This screw sets the low flame of a hob burner, by throttling a small side passage in the gas tap. Datum: the sharp edge of a 1.5 mm hole that the gas leaves by, z = 0, with the screw's bore above it.
- Gas enters from the side at about z = 1.7 mm, where the bore is 3.5 mm wide.
- Thread in the body: M4 x 0.5, from z = 2.6 to 6.6 mm.
- Above it a smooth 5.4 mm bore, from z = 7 to the mouth at z = 12 mm, for a 3 x 1.5 mm O-ring.
- One screw must set openings equal to holes of 0.4, 0.5 and 0.65 mm, and close fully.
- An installer turns it from above with a 3 mm screwdriver. It must keep its setting, and no gas may escape.
- 200,000 a year.

Fine metering from a coarse hand movement asks for a slim needle on a fine thread. The needle's flanks lean 10 degrees, and it closes the 1.5 mm edge at mid-length. Backing it off by 0.15, 0.24 or 0.41 mm opens a ring equal to a hole of 0.4, 0.5 or 0.65 mm. On a 0.5 mm pitch that is about a third, a half and four fifths of a turn, so one screw serves all three settings.

Above the needle a 2 mm shank leaves room for the gas to come in from the side. Then follow 4 mm of thread and a groove 2 mm wide for the O-ring, which seals the bore and whose friction holds the setting. The head is 5.2 mm wide, guided by the smooth bore, and stands 1 mm out of it. Its slot is 0.8 mm wide and 1.2 mm deep.

It is turned from free-cutting brass bar.

CAD program (CadQuery, mm):

```python
"""Bypass screw, drawn shut. Here z = 0 is the underside of the head, 9 mm above the brief's datum, the sharp edge."""

from math import radians, tan
import cadquery as cq

GLAND_D = 5.4
GLAND_H = 2
BYPASS_THREAD = 4
BYPASS_GLAND = -2
NEEDLE_Z = -9
NEEDLE_D = 1.5
NEEDLE = 10

NEEDLE_L, BYPASS_L, BYPASS_HEAD, BYPASS_SLOT, BYPASS_SLOT_H = 2.8, 4, 4, 0.8, 1.2
NEEDLE_R = [NEEDLE_D / 2 + way * NEEDLE_L / 2 * tan(radians(NEEDLE)) for way in (-1, 1)]
NEEDLE_ROOT = BYPASS_GLAND - BYPASS_L
BYPASS_SCREW = [(0, NEEDLE_Z - NEEDLE_L / 2), (NEEDLE_R[0], NEEDLE_Z - NEEDLE_L / 2), (NEEDLE_R[1], NEEDLE_Z + NEEDLE_L / 2), (NEEDLE_R[1], NEEDLE_ROOT),
                (BYPASS_THREAD / 2 - 0.35, NEEDLE_ROOT), (BYPASS_THREAD / 2, NEEDLE_ROOT + 0.35), (BYPASS_THREAD / 2, BYPASS_GLAND), (1.5, BYPASS_GLAND),
                (1.5, BYPASS_GLAND + GLAND_H), (GLAND_D / 2 - 0.1, BYPASS_GLAND + GLAND_H), (GLAND_D / 2 - 0.1, BYPASS_HEAD), (0, BYPASS_HEAD)]

screw = (
    cq.Workplane("XZ")
    .polyline(BYPASS_SCREW)
    .close()
    .revolve(360, (0, 0, 0), (0, 1, 0))
)
slot = (
    cq.Workplane("XY", origin=(0, 0, BYPASS_HEAD))
    .rect(GLAND_D, BYPASS_SLOT)
    .extrude(-BYPASS_SLOT_H)
)

result = screw.cut(slot)
```
